A toy robot's arm drive needs a last gear that slips when a child holds the arm. It turns freely on a stem just under 6 mm thick and meets a 10-tooth, module 0.7 pinion, shifted out by 0.35 module, at 14 mm centres. Measure heights from the gear's seated underside. The pinion's teeth span -1.2 to 4.8 mm. Above, the output's flange, 16 mm across, has its face at 5.4 mm, from which twelve V teeth hang 0.93 mm; they span radii 4.6 to 7.65 mm, with 38° flanks. Below, a coil spring 9 mm across, of 1 mm wire, pushes up with 18 to 22 N. Slip may reach 0.24 N m. The case is greased, and 200,000 gears are needed yearly.

The pinion and centre distance ask for 30 teeth of module 0.7, shifted in by the amount that the pinion is shifted out. At 0.24 N m the teeth carry 0.24 / 0.0105 = 23 N. If one tooth takes it all near its tip, 1.45 mm above a root 1.06 mm thick and 4.4 mm wide, the root sees 6 x 23 x 1.45 / (4.4 x 1.06²) = 40 MPa. Acetal, which yields above 60 MPa, bears that. It also runs well on a greased stem, and moulding forms both sets of teeth in one shot. But acetal cracks from sharp corners under repeated slips, so the roots of the gear teeth have fillets of 0.2 mm, which still clear the pinion's tips by 0.1 mm.

Twelve V teeth on the top face match the flange's. When the arm is held, they climb and push the gear about 0.9 mm down against its spring. The gear then spans about -0.9 to 3.5 mm, still wholly within the pinion's teeth.

The bore is 6.08 mm, free on the stem. A ring 2.2 mm deep, between radii 5.1 and 8 mm, is cored from the underside. It thins the section so that the gear shrinks evenly, and leaves a full-height hub on which the spring sits.

CAD program (CadQuery, mm):

```python
"""Clutch gear."""

import math
import cadquery as cq

MODULE, COARSE, SHIFT, BACKLASH = 0.5, 0.7, 0.35, 0.05
ROOT_R = 0.2  # fillets at the teeth's roots, clear of the pinion's tips
ARM_TRAIN = ((30, 10, COARSE, 250), (30, 10, MODULE, 345), (30, 10, MODULE, 165), (30, 10, MODULE, 345), (30, 10, MODULE, 25))
CLUTCH_GEAR_W = 4.4
STEM_D = 6
CLUTCH_D = 16
DOGS = 12
DOG_H = 1
SPRING_D = 9


def tan(angle):
    return math.tan(math.radians(angle))


def polar(radius, angle):
    return radius * math.cos(math.radians(angle)), radius * math.sin(math.radians(angle))


def tip_r(count, module):
    return module * (count / 2 + (0.8 + SHIFT if count < 17 else 1 - SHIFT))


def toothed(count, module, wide):
    """Involute teeth of 20 degrees, the first on +x; pinions are shifted out and wheels in."""
    shift, pressure = SHIFT if count < 17 else -SHIFT, math.radians(20)
    base, root, tip = count * module / 2 * math.cos(pressure), module * (count / 2 - 1.25 + shift), tip_r(count, module)
    middle_r = base + 0.35 * (tip - base)

    def flank(radius, middle, way):
        roll = math.acos(min(base / radius, 1))
        half = (math.pi / 2 + 2 * shift * math.tan(pressure) - BACKLASH / module) / count + math.tan(pressure) - pressure - math.tan(roll) + roll
        return polar(radius, middle + way * math.degrees(half))

    profile = cq.Workplane("XY").moveTo(*flank(root, 0, -1))
    for middle in (k * 360 / count for k in range(count)):
        profile = (
            profile.lineTo(*flank(base, middle, -1))
            .threePointArc(flank(middle_r, middle, -1), flank(tip, middle, -1))
            .lineTo(*flank(tip, middle, 1))
            .threePointArc(flank(middle_r, middle, 1), flank(base, middle, 1))
            .lineTo(*flank(root, middle, 1))
            .lineTo(*flank(root, middle + 360 / count, -1))
        )
    return (
        profile.close()
        .extrude(wide)
        .edges("|Z")
        .filter(lambda e: math.hypot(e.Center().x, e.Center().y) < root + 0.01)
        .fillet(ROOT_R)
    )


def gear(bore, count, module, wide):
    """A toothed wheel with its bore chamfered at the bottom."""
    return (
        toothed(count, module, wide)
        .faces(">Z")
        .workplane(origin=(0, 0, 0))
        .hole(bore)
        .faces("<Z")
        .edges(cq.selectors.NearestToPointSelector((0, 0, 0)))
        .chamfer(0.2)
    )


def dogs(level):
    """The clutch's V teeth, standing up from a face."""
    near, far = CLUTCH_D / 2 - 3.4, CLUTCH_D / 2 - 0.35

    def plan(half, inset):
        return [(r, side * r * tan(half / DOGS)) for r, side in ((near + inset, -1), (far - inset, -1), (far - inset, 1), (near + inset, 1))]

    dog = (
        cq.Workplane("XY", origin=(0, 0, level))
        .polyline(plan(160, 0))
        .close()
        .workplane(offset=0.93 * DOG_H)
        .polyline(plan(28, 0.1))
        .close()
        .loft(ruled=True)
    )
    return [dog.rotate((0, 0, 0), (0, 0, 1), k * 360 / DOGS) for k in range(DOGS)]


def make_clutch_gear():
    clutch = gear(STEM_D + 0.08, ARM_TRAIN[0][0], COARSE, CLUTCH_GEAR_W)

    # cored round the spring's seat
    depth = CLUTCH_GEAR_W / 2
    inner, outer, draft = SPRING_D / 2 + 0.6, CLUTCH_D / 2, depth * tan(2)
    core = (
        cq.Workplane("XZ")
        .polyline([(inner, 0), (outer, 0), (outer - draft, depth), (inner + draft, depth)])
        .close()
        .revolve(360, (0, 0, 0), (0, 1, 0))
    )
    clutch = clutch.cut(core)

    for dog in dogs(CLUTCH_GEAR_W):
        clutch = clutch.union(dog)
    return clutch


result = make_clutch_gear()
```
